This is the moving half of a robot's gripper. It closes against a fixed finger and opens by 60 degrees.

Datum: the hinge axis; y up, x towards the finger. The palm holds a 5 mm hinge pin, 50 long, in a middle knuckle 11 mm wide and two outer ones 35.6 mm apart. The finger's rubber face is at x 14. The thumb carries a rubber pad of its own, 30 wide, 32 high and 2 thick, centred 72 mm below the hinge. Closed, the pads should just not touch.

A link 3 mm thick drives it by a 4 mm pin, 13 mm from the hinge, 30 degrees above x when closed. From the pin the link rises at 81 degrees to x. The link runs against the thumb's outer side, 17.8 mm from the middle. Peak torque is 5.5 N m, which puts 76 N on the pad.

Both pins must stay put without clips. Indoors; 60 a year.

The whole outline lies in one plane, so the thumb is milled in profile from 7075, with its lever in the same piece.

It is 35 mm wide, which leaves 0.3 mm to each outer knuckle. A slot of 11.6 mm takes the middle one. Both pins are pressed into the thumb, in holes 0.02 mm under size, so they need no clips and turn in the neighbours.

The tip is 90 mm below the hinge. The gripping face is flat for 38 mm, room for the pad, and lies at x 11.9: the finger's 14, less 2 for the pad and 0.1 for the gap.

The lever is only 6 mm thick and stands at the side where the link runs, so the pin overhangs by only 3.3 mm. 5.5 N m at 13 mm is 423 N across the lever; over the 6.5 mm outside the knuckle, a 6 x 9 mm section sees about 34 MPa from that alone. The link pulls at 51 degrees to the lever when closed, so its whole pull is 545 N, and 344 N of it draws along the lever. That adds 6 MPa, and another 31 MPa because the link's middle lies 4.8 mm beside the lever's. With twist and shear counted too, the section sees nearly 80 MPa; 7075-T6 yields at about 500. The body is much stouter. Two 7 mm holes pass through it from front to back.

The part in CadQuery (millimetres):

```python
"""Thumb. Its origin lies on its hinge: x towards the finger, y up."""

import math
import cadquery as cq

PRESS = 0.02
THUMB_HINGE = (-14, -96)
LEVER = 13
LEVER_ANGLE = 30
LINK_WIDTH = 9
LINK_PIN = 4
HINGE_PIN = (5, 50)
THUMB_WIDTH, KNUCKLE, KNUCKLE_WIDTH, LEVER_WIDTH, THUMB_TIP = 35, 6.5, 11, 6, -186
FINGER_FACE = 2
GRIP_PAD = 2


def polar(radius, angle):
    return radius * math.cos(math.radians(angle)), radius * math.sin(math.radians(angle))


def outline(points, z=0):
    """A closed path through (x, y) or (x, y, radius), with tangent arcs at the corners that have a radius."""
    spots = [cq.Vector(p[0], p[1]) for p in points]
    path, last = cq.Workplane("XY", origin=(0, 0, z)), None
    for i, here in enumerate(spots):
        radius = points[i][2] if len(points[i]) > 2 else 0
        start = end = here
        if radius:
            back = (spots[i - 1] - here).normalized()
            on = (spots[(i + 1) % len(spots)] - here).normalized()
            half = back.getAngle(on) / 2
            cut = radius / math.tan(half)
            start, end = here + back * cut, here + on * cut
            middle = here + (back + on).normalized() * (radius / math.sin(half) - radius)
        if last is None:
            path = path.moveTo(start.x, start.y)
        elif (start - last).Length > 1e-6:
            path = path.lineTo(start.x, start.y)
        if radius:
            path = path.threePointArc((middle.x, middle.y), (end.x, end.y))
        last = end
    return path.close()


def slab(points, z0, z1):
    """Extrudes an outline from z0 to z1."""
    return outline(points, z0).extrude(z1 - z0)


THUMB_FACE = FINGER_FACE - 2 * GRIP_PAD - 0.1 - THUMB_HINGE[0]

k, tip, half = KNUCKLE, THUMB_TIP - THUMB_HINGE[1], THUMB_WIDTH / 2
body = [(-k, k, k - 0.5), (-10, -34, 120), (-7, tip + 16, 25), (3, tip, 4), (THUMB_FACE, tip), (THUMB_FACE, tip + 38), (k, tip + 50, 10)]
cos, sin = polar(1, LEVER_ANGLE)
reach = LEVER + LINK_WIDTH / 2
arm = [(reach * cos - y * sin, reach * sin + y * cos) for y in (-LINK_WIDTH / 2, LINK_WIDTH / 2)]
slope = math.tan(math.radians(LEVER_ANGLE))
lever = [
    (k, arm[0][1] - (arm[0][0] - k) * slope, 3.5),
    *((x, y, LINK_WIDTH / 2) for x, y in arm),
    (arm[1][0] - (arm[1][1] - k) / slope, k, 5),
]

knuckle_slot = (
    cq.Workplane("XY")
    .box(4 * k, 4 * k + 3, KNUCKLE_WIDTH + 0.6)
    .edges("|X")
    .fillet(3.3)
    .translate((0, k - 1.5, 0))
)
hinge_hole = cq.Workplane("XY", origin=(0, 0, half)).circle((HINGE_PIN[0] - PRESS) / 2).extrude(-THUMB_WIDTH)
link_hole = (
    cq.Workplane("XY", origin=(0, 0, half))
    .pushPoints([polar(LEVER, LEVER_ANGLE)])
    .circle((LINK_PIN - PRESS) / 2)
    .extrude(-LEVER_WIDTH)
)
pad_holes = cq.Workplane("YZ", origin=(15, 0, 0)).pushPoints([(-25, 0), (-48, 0)]).circle(7 / 2).extrude(-30)

thumb = (
    slab([*body, (k, k, k - 0.5)], -half, half - LEVER_WIDTH)
    .union(slab([*body, *lever], half - LEVER_WIDTH, half))
    .cut(knuckle_slot)
    .cut(hinge_hole)
    .cut(link_hole)
    .cut(pad_holes)
)

result = thumb
```
